Each front arm of a quadcopter carries one motor and is clamped between two flat plates 6 mm apart. From the craft's centreline (x) and the midpoint between rotor rows (y, aft positive), the motor's axis is at (95, -68), with four M3 screws on a 16 mm circle. M3 frame screws pass at (24.5, -51.1) and (12.5, -54). Another at (10, -38.5) also holds the electronics and must stay in place when the arm is changed. The plates end 68 mm from the motor. The opposite arm begins at x 0 and the rear arm at y -28.5. A 10.4 mm wide wire cover lies on top. Thrust is 14 N upward; a crash brings 450 N sideways at the motor. The same part should serve left and right. 20,000 a year.

The 6 mm gap fixes the thickness, and a flat part without top or bottom can be turned over for the other side. It is routed from phenolic laminate with the neck along the sheet's fibres.

The neck is 10.8 mm wide, enough for the wire cover. Thrust gives 22 MPa at the outer clamp screw's hole, which is easy. The crash is not: sideways only the screws hold the arm, so the same hole is the worst place, and 450 N x 72.5 mm on 114 mm³ is 287 MPa, more than twice what phenolic bears. This arm misses that load, and needs carbon-epoxy sheet before it flies.

The root spreads to meet its neighbours with 0.15 mm left on its own side of each joint. Round the electronics' screw it has a 3.4 mm slot, open toward the centreline, so the arm slides outward past the slackened screw. The head has a 6.5 mm centre hole and one long horn. Edges are chamfered 0.3 mm.

CAD program (FreeCAD, mm):

```python
"""Front arm."""

import math
import FreeCAD as App
import Part
from FreeCAD import Vector

ARM_T = 6
M3_CLEAR = 3.2
FRONT_MOTOR, FRONT_SWEEP = (95, -68), -13.5
FRONT_POST = (12.5, -54)
STACK_Y, STACK_PITCH = -28.5, 20  # flight stack standard, 20 x 20
FRONT_WING_SCREW = -72.5
MOTOR_PCD = 16  # motor standard 16 x 16: four M3 on a 16 circle
NECK = 5.4
ARM_HEAD = [(-16, -NECK), (-7.5, -10.8), (0.5, -9.8), (7.5, -11.3), (11.8, -6), (9.6, 0.3), (16, 9.4), (11.1, 13.9), (0.8, 10),
            (-7.5, 10.8), (-16, NECK)]
ARM_CENTRE_HOLE = 6.5
FRONT_WING = [(13.4, -59.4), (18.2, -55.1), (27.6, -57.4), (30.1, -46.9), (21.5, -44.8), (17.7, -39)]
ROOT_GAP = 0.15  # the four roots meet under the stack
FRONT_ROOT = [(8, -59.4), (ROOT_GAP, -48), (ROOT_GAP, STACK_Y - ROOT_GAP), (17.7, STACK_Y - ROOT_GAP)]
ROOT_SLOT = 3.4  # open round the stack screw, so that an arm slides out sideways
PLATE_CORNER = 1.1
PLATE_EDGE = 0.3


def outline(points, radius):
    """A face through the points with its corners rounded; a third number is that corner's own radius."""
    corners, bends = [Vector(p[0], p[1], 0) for p in points], []
    for k, p in enumerate(corners):
        back = (corners[k - 1] - p).normalize()
        on = (corners[(k + 1) % len(corners)] - p).normalize()
        r = points[k][2] if len(points[k]) > 2 else radius
        half = back.getAngle(on) / 2
        middle = (back + on).normalize()
        bends.append([p + back * (r / math.tan(half)), p + middle * (r / math.sin(half) - r), p + on * (r / math.tan(half))])
    edges = []
    for bend, following in zip(bends, [*bends[1:], bends[0]]):
        edges.append(Part.Arc(*bend).toShape())
        edges.append(Part.makeLine(bend[-1], following[0]))
    return Part.Face(Part.Wire(edges))


def polar(r, degrees):
    return r * math.cos(math.radians(degrees)), r * math.sin(math.radians(degrees))


def on_arm(motor, sweep, along, across=0):
    x, y = polar(1, sweep)
    return motor[0] + along * x - across * y, motor[1] + along * y + across * x


FRONT_WING_AT = on_arm(FRONT_MOTOR, FRONT_SWEEP, FRONT_WING_SCREW)
STACK_SCREW = (STACK_PITCH / 2, STACK_Y - STACK_PITCH / 2)
MOTOR_SCREWS = [polar(MOTOR_PCD / 2, 45 + 90 * k) for k in range(4)]


def plate(shape, thickness, holes, edge):
    part = shape.extrude(Vector(0, 0, thickness))
    rims = [e for e in part.Edges if e.BoundBox.ZLength < thickness / 2]
    part = part.makeChamfer(edge, rims)
    drills = [Part.makeCylinder(d / 2, thickness, Vector(x, y, 0)) for d, places in holes.items() for x, y in places]
    return part.cut(drills)


def arm(motor, sweep, horn, root, screws):
    """A left arm; turned over, it is the right one."""
    head = [on_arm(motor, sweep, u, horn * v) for u, v in ARM_HEAD][::horn]
    holes = {M3_CLEAR: [on_arm(motor, sweep, *p) for p in MOTOR_SCREWS] + screws, ARM_CENTRE_HOLE: [motor]}
    return plate(outline(head + root, PLATE_CORNER), ARM_T, holes, PLATE_EDGE)


def root_slot(x, y):
    """From the root's inner edge, round the stack screw at that place and back."""
    half, end = ROOT_SLOT / 2, x + M3_CLEAR / 2
    return [(ROOT_GAP, y + half), (end, y + half, 1.5), (end, y - half, 1.5), (ROOT_GAP, y - half)]


root = [FRONT_WING[4], FRONT_WING[5], *FRONT_ROOT[:1:-1], *root_slot(*STACK_SCREW), *FRONT_ROOT[1::-1], FRONT_WING[0], FRONT_WING[1]]

result = arm(FRONT_MOTOR, FRONT_SWEEP, -1, root, [FRONT_POST, FRONT_WING_AT])
Part.show(result)
```
